This plate is the rear half of a robot's shoulder link, from which the arm hangs.

- Datum: the shoulder's fore-and-aft roll axis, and the middle of the joint on it.
- A drive 58 mm across lies on the axis. It is screwed to the front half; its rear end needs support here.
- A shoulder cheek of 44 mm radius turns behind this plate. Its near face is 29 mm behind the middle. Toward the body it runs on to 73.5 mm from the axis, up to 28 mm above and below it.
- Below, a base block 42 mm wide has its rear face 24.5 mm behind the middle. Its two M4 threads are 70 mm under the axis, 15.5 mm to each side. It ends at 77 mm.
- A cable clip needs an M4 thread on the rear, 53 mm under the axis.
- Load: an arm torque of 27 N m reaches the drive as a couple over 49.5 mm between its bearings.
- The arm rolls from 10° inward to 120° outward. 80 a year, for both arms.

At 27 / 0.0495 = 545 N the drive's free end needs real support. A 58.1 mm bore with 0.05 mm of play all round gives it, and lets the plate slide on last, over the finished drive.

The turning cheek decides the thickness. Between the base block's face at 24.5 mm and the cheek at 29 mm there is room for 4 mm and a 0.5 mm gap. So the disc round the bore is 4 mm thick and 15 mm wide. Beyond a radius of 48 mm, clear of the cheek's 44, the leg grows to 9 mm. That gives the countersunk M4 heads and the clip's thread enough depth. With the arm 10° inward, this thick part is still some 39 mm or more under the axis, clear of the cheek's run toward the body.

The leg is as wide as the base block, 42 mm, and runs into the disc through 8 mm corners that a stout cutter can leave.

7075-T6 makes the thin disc strong, though no stiffer than other aluminium. The plate is milled, tumbled and painted, with the bore and the clip's thread masked: a coat of 0.05 mm would take up all the play on the drive. It is the same left and right of its middle, so both arms take it.

The model, in FreeCAD:

```python
"""Rear link plate."""

import math
import FreeCAD as App
import Part
from FreeCAD import Vector

GAP = 0.5  # between links that turn on each other
LEAD_IN = 0.4
CLEAR = {2: 2.4, 2.5: 2.9, 3: 3.4, 4: 4.5, 5: 5.5, 6: 6.6}
SUNK_HEAD = 2.24  # ISO 10642, times the thread
FORK = 58  # between the shoulder cheeks, before and behind
SMALL_D = 58
SMALL_SEAT = 4
SMALL_OUT = SMALL_SEAT + GAP
SHOULDER_R = 44
LINK_W, LINK_FOOT, LINK_BASE, LINK_T = 42, 77, 14, 9
LINK_CLIP = -53
Y = Vector(0, 1, 0)


def both(half):
    return -half, half


def line(a, b):
    return Part.LineSegment(a, b).toShape()


def arc(a, middle, b):
    return Part.Arc(a, middle, b).toShape()


def drill(shape, place, way, d, depth):
    return shape.cut(Part.makeCylinder(d / 2, depth, place, way))


def ream(shape, place, way, d, depth):
    """A fitting hole with its lead-in."""
    lead = Part.makeCone(d / 2 + LEAD_IN, d / 2, LEAD_IN, place, way)
    bore = Part.makeCylinder(d / 2, depth - LEAD_IN, place + way * LEAD_IN, way)
    return shape.cut(lead.fuse(bore))


def countersink(shape, place, way, d, depth):
    head, shank = SUNK_HEAD * d / 2, CLEAR[d] / 2
    sink = Part.makeCone(head, shank, head - shank, place, way)
    hole = Part.makeCylinder(shank, depth - (head - shank), place + way * (head - shank), way)
    return shape.cut(sink.fuse(hole))


def link_screws(y):
    return [Vector(x, y, LINK_BASE / 2 - LINK_FOOT) for x in both(15.5)]


def leg_edges(top):
    """The leg's sides and foot, from its top right to its top left."""
    w, r = LINK_W / 2, 2
    k = r * (1 - math.sqrt(0.5))
    return [
        line(Vector(w, 0, top), Vector(w, 0, r - LINK_FOOT)),
        arc(Vector(w, 0, r - LINK_FOOT), Vector(w - k, 0, k - LINK_FOOT), Vector(w - r, 0, -LINK_FOOT)),
        line(Vector(w - r, 0, -LINK_FOOT), Vector(r - w, 0, -LINK_FOOT)),
        arc(Vector(r - w, 0, -LINK_FOOT), Vector(k - w, 0, k - LINK_FOOT), Vector(-w, 0, r - LINK_FOOT)),
        line(Vector(-w, 0, r - LINK_FOOT), Vector(-w, 0, top)),
    ]


def link_plate():
    """A disc at one end of the drive, with a leg down to the arm."""
    inner = FORK / 2 - SMALL_OUT
    w, hollow = LINK_W / 2, 8

    # the hollow corners touch the leg at the height of their centres
    top = -math.sqrt((SHOULDER_R + hollow) ** 2 - (w + hollow) ** 2)
    centre = Vector(w + hollow, 0, top)
    on_disc = centre * (SHOULDER_R / (SHOULDER_R + hollow))
    on_leg = Vector(w, 0, top)
    middle = (on_disc + on_leg) * 0.5 - centre
    middle.normalize()
    middle = centre + middle * hollow

    def left(p):
        return Vector(-p.x, p.y, p.z)

    outline = [arc(on_disc, middle, on_leg)]
    outline += leg_edges(top)
    outline += [
        arc(left(on_leg), left(middle), left(on_disc)),
        arc(left(on_disc), Vector(0, 0, SHOULDER_R), on_disc),
    ]
    seat = Part.Face(Part.Wire(outline)).extrude(Y * SMALL_SEAT)
    seat.translate(Y * inner)

    # the leg is at full thickness outside a circle 4 larger than the disc
    crown = arc(left(on_leg), Vector(0, 0, -(SHOULDER_R + 4)), on_leg)
    leg = Part.Face(Part.Wire(leg_edges(top) + [crown])).extrude(Y * (LINK_T - SMALL_SEAT))
    leg.translate(Y * (inner + SMALL_SEAT))

    plate = seat.fuse(leg).removeSplitter()
    for place in link_screws(inner + LINK_T):
        plate = countersink(plate, place, -Y, 4, LINK_T)
    return plate


plate = link_plate()
plate = ream(plate, Vector(0, FORK / 2 - SMALL_OUT, 0), Y, SMALL_D + 0.1, SMALL_SEAT)
plate = drill(plate, Vector(0, FORK / 2 - SMALL_OUT + LINK_T, LINK_CLIP), -Y, 4, LINK_T)

result = plate
Part.show(result)
```
